Dust box of a floor robot, pulled out sideways (+x). Datum: disc centre on the floor, mm.
- Slides between walls 44.6 apart at z 4 and 45.5 at z 30, closed at x -62.3 by an end wall with a gap 14 wide, down to z 16, for the lid's hook. Two stops behind it, at x -63.4 and y ±14, reach z 31.5. Wall tops: z 30 up to x -56, 28.7 from x -48 to 103, then sloping down.
- Lid, 1.5 thick, seats at z 31.5. Foam above hangs to z 32 and must be squeezed to z 33 only when shut. The lid has a tongue 20 wide at the outer end and a hook catching at z 20 at the other.
- Doorway: 51 wide, top z 39.3, in a wall of radius 115 at its foot, which leans in by 1 degree. A fingertip pulls from above.
- Suction strip at least 65 wide, just ahead of a floating scraper 87.5 x 1.5 at y 0, with 2 mm ears at z 8.
- Flap 71 x 12, hinged at y 15.6, z 8.6, on 1.5 pins.
- A frame at z 12.5 holds both down: 2.3 screws at x 0 and ±36, y -6.
- Holds 120 ml of dust, 30 g. 200,000 a year.

Sliding 177 mm under a foam seal would wear it and stiffen the pull. So the box travels low: its flanges, underside at z 30, ride on the wall tops at 28.7. The lid then passes at z 31.7, just under the foam. At the end the flanges climb the crest at the closed end, while runners 1.3 deep near the front climb the wall tops there, and the lid meets the seal level.

It is an ABS moulding with 1.5 mm walls, drafted towards the floor, except for the front, which leans in upwards by 1 degree like the doorway's wall. One slide forms the front's outer face and the slot for the lid's tongue; a lug down to z 20 takes the hook. The front rises to z 39 as a lip for the fingertip.

The mouth is 75 x 15 mm and narrows at 45 degrees to 68.6 x 8.6, which speeds up the air. Its rim slopes at 20 degrees and is the flap's seat. Slit, hinge lugs and screw bosses all open upwards, so they need no slides and are loaded from above.

CAD program (CadQuery, mm):

```python
"""Drawer."""

from math import acos, cos, radians, sin, tan
import cadquery as cq

DRAFT, RIB_DRAFT = 1, 0.6
WALL = 1.5
PILOT_D = 1.8
BOSS_D = 4.6
RADIUS = 115
BASE_Z = 4
DRAWER_X = -62
DRAWER_W = 44
DRAWER_R = 3.5
FRONT_R = 114.5
RAIL_Z = 30
RAIL_W = 48.8
FRONT_Z = 39
FRONT_WALL = 2.6
RAIL_DROP = 1.3
RAIL_RAMP = 8
RAIL_DWELL = 6
RAIL_CREST_X = 103
MOUTH_Y, MOUTH_L, MOUTH_W, MOUTH_TAPER = 9.5, 75, 15, 3.2
SCRAPER_L, SCRAPER_T = 87.5, 1.5
SCRAPER_EAR, SCRAPER_EAR_Z, CLAMP_Z = 2, 7.7, 12.5
CLAMP_SCREWS = [(x, -6) for x in (-36, 0, 36)]
FLAP_Y = 15.6
FLAP_Z = 8.6
FLAP_TILT = 20
FLAP_L = 71
FLAP_R = 0.8
FLAP_PIN_D = 1.5
FLAP_LUG = 3
HOOK_W = 6
HOOK_Z = 20
HOOK_X = -63.4
LID_TONGUE_W = 20
BOX_Z = RAIL_Z + WALL
THROAT_L, THROAT_W = MOUTH_L - 2 * MOUTH_TAPER, MOUTH_W - 2 * MOUTH_TAPER
FLAP_LUG_X = FLAP_L / 2 + 0.3 + FLAP_LUG / 2


def level(z):
    return cq.Workplane("XY", origin=(0, 0, z))


def lean(height, angle=DRAFT):
    """How far a drafted wall leans over that height."""
    return height * tan(radians(angle))


def span(z, x0, x1, width, radius=0):
    """A rectangle from x0 to x1 at height z, centred on y = 0."""
    plane = level(z).center((x0 + x1) / 2, 0)
    if not radius:
        return plane.rect(x1 - x0, width)
    return plane.placeSketch(cq.Sketch().rect(x1 - x0, width).vertices().fillet(radius))


def round_wall(bottom_r, top_r, z0, z1):
    """A cone about the z axis, with its seam at the back."""
    cone = cq.Solid.makeCone(bottom_r, top_r, z1 - z0, cq.Vector(0, 0, z0))
    return cq.Workplane(obj=cone).rotate((0, 0, 0), (0, 0, 1), 180)


def cones(places, bottom_r, top_r, z0, z1):
    """Equal cones from z0 to z1 at the given places."""
    cone = cq.Solid.makeCone(bottom_r, top_r, z1 - z0)
    return level(z0).pushPoints(places).eachpoint(lambda loc: cone.moved(loc), True)


def screw_bosses(body, places, root_z, face_z, floor_z, d=BOSS_D, pilot=PILOT_D):
    """Bosses from root_z to face_z, each with a pilot hole to floor_z and a lead-in."""
    root_r = d / 2 + lean(face_z - root_z, RIB_DRAFT)
    depth, mouth = face_z - floor_z, pilot / 2 + 0.02
    return (
        body.union(cones(places, root_r, d / 2, root_z, face_z))
        .cut(cones(places, mouth - lean(depth, RIB_DRAFT), mouth, floor_z, face_z))
        .cut(cones(places, mouth - 0.1, mouth + 0.3, face_z - 0.4, face_z))
    )


def drawer_envelope():
    """The cone that the drawer's front follows, just inside that of the doorway's wall."""
    return round_wall(FRONT_R, FRONT_R - lean(FRONT_Z - BASE_Z), BASE_Z, FRONT_Z)


def drawer_front_room():
    """What lies behind the part of the front that stands above the box."""
    r = RADIUS - FRONT_WALL
    return round_wall(r, r + lean(FRONT_Z - BOX_Z, RIB_DRAFT), BOX_Z, FRONT_Z)


def drawer_funnel():
    return level(BASE_Z).center(0, MOUTH_Y).rect(MOUTH_L, MOUTH_W).extrude(MOUTH_TAPER, taper=45)


flare = lean(BOX_Z - BASE_Z)
drawer = (
    span(BOX_Z, DRAWER_X - flare, RADIUS + 15, DRAWER_W + 2 * flare, DRAWER_R + flare)
    .extrude(BASE_Z - BOX_Z, taper=DRAFT)
    .intersect(drawer_envelope())
    .edges(cq.selectors.BoxSelector((RADIUS - 10, -RAIL_W, BASE_Z + 5), (RADIUS + 5, RAIL_W, BOX_Z - 5)))
    .fillet(1.5)
)

# flanges that ride on the rails, and the front that a finger pulls
flanges = span(RAIL_Z, HOOK_X, RADIUS + 15, RAIL_W, DRAWER_R + 1).extrude(WALL)
# runners that climb the rails' crests
x, low = RAIL_CREST_X - RAIL_DWELL, RAIL_Z - RAIL_DROP
runners = (
    cq.Workplane("XZ")
    .polyline([(x - RAIL_RAMP, RAIL_Z), (x, low), (RADIUS, low), (RADIUS, RAIL_Z)])
    .close()
    .extrude(RAIL_W / 2, both=True)
)
front = span(BOX_Z, RADIUS - 10, RADIUS + 15, RAIL_W).extrude(FRONT_Z - BOX_Z, taper=RIB_DRAFT)
flanges = flanges.union(runners).union(front).cut(drawer_front_room()).intersect(drawer_envelope())
drawer = drawer.union(flanges)

# lug for the lid's hook
drawer = drawer.union(span(RAIL_Z, HOOK_X, DRAWER_X + 1, HOOK_W).extrude(HOOK_Z - RAIL_Z, taper=RIB_DRAFT))

# the room inside
inner_r = RADIUS - FRONT_WALL
room = (
    span(BOX_Z, DRAWER_X - flare + WALL, RADIUS + 15, DRAWER_W + 2 * (flare - WALL), DRAWER_R - 1)
    .extrude(BASE_Z + WALL - BOX_Z, taper=DRAFT - 0.2)
    .intersect(round_wall(inner_r - lean(BOX_Z - BASE_Z - WALL, DRAFT - 0.2), inner_r, BASE_Z + WALL, BOX_Z))
)
drawer = drawer.cut(room)

# slot for the lid's tongue
drawer = drawer.cut(level(BOX_Z).center(RADIUS, 0).rect(10, LID_TONGUE_W + 0.6).extrude(WALL + 0.15))

# suction mouth, with a sloping seat for the flap
above_seat = (
    cq.Workplane("XY", origin=(0, FLAP_Y, FLAP_Z))
    .transformed(rotate=(-FLAP_TILT, 0, 0))
    .workplane(offset=-FLAP_R)
    .rect(2 * MOUTH_L, 2 * MOUTH_L)
    .extrude(MOUTH_L)
)
mouth = (
    level(BASE_Z + WALL)
    .center(0, MOUTH_Y)
    .rect(THROAT_L + 2 * WALL + 0.2, THROAT_W + 2 * WALL + 0.2)
    .extrude(CLAMP_Z - BASE_Z, taper=RIB_DRAFT)
    .cut(above_seat)
)
drawer = drawer.union(mouth).union(
    level(BASE_Z + WALL).center(0, MOUTH_Y).rect(MOUTH_L + 1.2, MOUTH_W + 1.2).extrude(2, taper=45)
)

# holder of the scraper, and the flap's lugs
drawer = drawer.union(
    level(BASE_Z + WALL)
    .rect(SCRAPER_L + 2 * SCRAPER_EAR + 3.6, SCRAPER_T + 3)
    .extrude(CLAMP_Z - BASE_Z - WALL, taper=RIB_DRAFT)
).union(
    level(BASE_Z + WALL)
    .pushPoints([(-FLAP_LUG_X, FLAP_Y), (FLAP_LUG_X, FLAP_Y)])
    .rect(FLAP_LUG + 0.1, 4.8)
    .extrude(CLAMP_Z - BASE_Z - WALL, taper=RIB_DRAFT)
)
# the pin's seat is round up to where it meets the slot's drafted walls
pin_r = FLAP_PIN_D / 2 + 0.15
meet = acos((pin_r - lean(5)) * cos(radians(DRAFT)) / pin_r) - radians(DRAFT)
seat_y, seat_z = pin_r * cos(meet), pin_r * sin(meet)
for lug_x in (-FLAP_LUG_X, FLAP_LUG_X):
    drawer = drawer.cut(
        cq.Workplane("YZ", origin=(lug_x, FLAP_Y, FLAP_Z + 0.1))
        .moveTo(-pin_r, 5)
        .lineTo(-seat_y, seat_z)
        .threePointArc((0, -pin_r), (seat_y, seat_z))
        .lineTo(pin_r, 5)
        .close()
        .extrude(FLAP_LUG / 2 + 0.3, both=True)
    )

drawer = screw_bosses(drawer, CLAMP_SCREWS, BASE_Z + WALL, CLAMP_Z, BASE_Z + WALL - 0.1)
drawer = drawer.cut(drawer_funnel()).cut(
    level(BASE_Z + MOUTH_TAPER + 6)
    .center(0, MOUTH_Y)
    .rect(THROAT_L + 2 * lean(6, RIB_DRAFT), THROAT_W + 2 * lean(6, RIB_DRAFT))
    .extrude(-6, taper=RIB_DRAFT)
)

# the scraper's slit
drawer = drawer.cut(
    level(CLAMP_Z).rect(SCRAPER_L + 0.6, SCRAPER_T + 0.45).extrude(BASE_Z - CLAMP_Z, taper=RIB_DRAFT)
)
# room for its ears
drawer = drawer.cut(
    level(CLAMP_Z)
    .rect(SCRAPER_L + 2 * SCRAPER_EAR + 0.6, SCRAPER_T + 0.45)
    .extrude(SCRAPER_EAR_Z - CLAMP_Z, taper=RIB_DRAFT)
)

result = drawer
```
